- Job: join the moving end of a drag chain to the outside of a router's gantry, and give the gantry its earth point.
- Datums: the upright's flat outer face, its upright centre line, and the level on which the chain's end stands.
- Chain end: 36 mm wide, its middle 19 mm out from the face. Its two M3 holes are 13 and 25 mm out, 13 mm in front of the centre line. The nuts are inside the chain.
- Upright: 15 mm aluminium, may be tapped. From 25 mm below the chain's level its own screw heads must stay free.
- Earth: two M4 ring terminals under a 9 mm washer, accessible beside the chain, with a conducting path to the upright.
- Load: chain and lines, 10 N at most, moving at 67 mm/s.
- Dusty workshop; 800 a year.

A shelf on a wall is all the chain needs, so this is an angle: 3 mm 5052 sheet, cut by laser and folded once with a 3 mm inside radius. No tool has to be paid for.

The shelf is 44 mm long and reaches 37 mm out, level with the chain's outer side. Load hardly matters: 10 N x 19 mm over 44 x 3²/6 mm³ is 3 N/mm² at the fold.

The other leg hangs 20 mm down, which leaves 5 mm to the upright's screw heads. Its two M4 holes lie 14 mm below the top, so that 9 mm washers clear the inside of the bend.

A rounded ear, 12 mm wide, carries the earth screw 44 mm from the upright. The washer then clears the chain by 2.5 mm, and the terminals can be changed with the chain in place. Anodising insulates, so the earth point and the face on the upright are left bare.

The part in OpenSCAD (millimetres):

```openscad
// Y chain bracket.

$fn = 96;

PLATE_T = 15;
GANTRY_Y = 435;
SPAN = 406;  // between the uprights
UPRIGHT_X = SPAN / 2 + PLATE_T;
END_HOLE_X = 16;
END_HOLE_PITCH = 12;
Y_CHAIN_X = -237;
Y_CHAIN_MOVING = 406;
BRACKET_T = 3;  // the Y chain's bracket
BRACKET_R = 1.5;
CARRIER_L = 44;
CARRIER_W = 37;
CARRIER_H = 20;
CARRIER_SCREW_PITCH = 28;
EARTH_X = -262;
EARTH_Y = 444;
EAR_W = 12;
CLEAR_3 = 3.4;
CLEAR_4 = 4.5;
SIDES = [-1, 1];

EAR_X = EARTH_X + UPRIGHT_X;
EAR_Y = EARTH_Y - GANTRY_Y;
EPS = 0.01;


module bore(d, depth) {
    translate([0, 0, -depth - EPS])
        cylinder(d = d, h = depth + 2 * EPS);
}


// The bent sheet from the side, its top leg long enough for the ear
module section() {
    bend = 2 * BRACKET_T;
    reach = EAR_X - EAR_W;
    polygon([
        [reach, 0],
        for (a = [90:-3.75:0]) [-bend, -bend] + bend * [cos(a), sin(a)],
        [0, -CARRIER_H],
        [-BRACKET_T, -CARRIER_H],
        for (a = [0:3.75:90]) [-bend, -bend] + BRACKET_T * [cos(a), sin(a)],
        [reach, -BRACKET_T]
    ]);
}


// The outline from above, running past the bend so that only the free corners are rounded
module outline() {
    offset(r = -BRACKET_R) offset(r = 2 * BRACKET_R) offset(delta = -BRACKET_R) {
        translate([-CARRIER_W, -CARRIER_L / 2])
            square([CARRIER_W + 2 * BRACKET_R, CARRIER_L]);
        hull()  // the ear for the earth screw
            for (x = [-CARRIER_W, EAR_X])
                translate([x, EAR_Y]) circle(d = EAR_W);
    }
}


difference() {
    intersection() {
        rotate([90, 0, 0])
            linear_extrude(CARRIER_L + 2, center = true) section();
        translate([0, 0, -CARRIER_H - 1])
            linear_extrude(CARRIER_H + 2) outline();
    }

    // carrier screws
    for (s = SIDES)
        translate([-BRACKET_T, s * CARRIER_SCREW_PITCH / 2, 6 - CARRIER_H])
            rotate([0, -90, 0]) bore(CLEAR_4, BRACKET_T);

    // earth screw
    translate([EAR_X, EAR_Y, 0]) bore(CLEAR_4, BRACKET_T);

    // screws of the chain's moving end
    for (s = SIDES)
        translate([Y_CHAIN_X + UPRIGHT_X + s * END_HOLE_PITCH / 2, Y_CHAIN_MOVING + END_HOLE_X - GANTRY_Y, 0])
            bore(CLEAR_3, BRACKET_T);
}
```
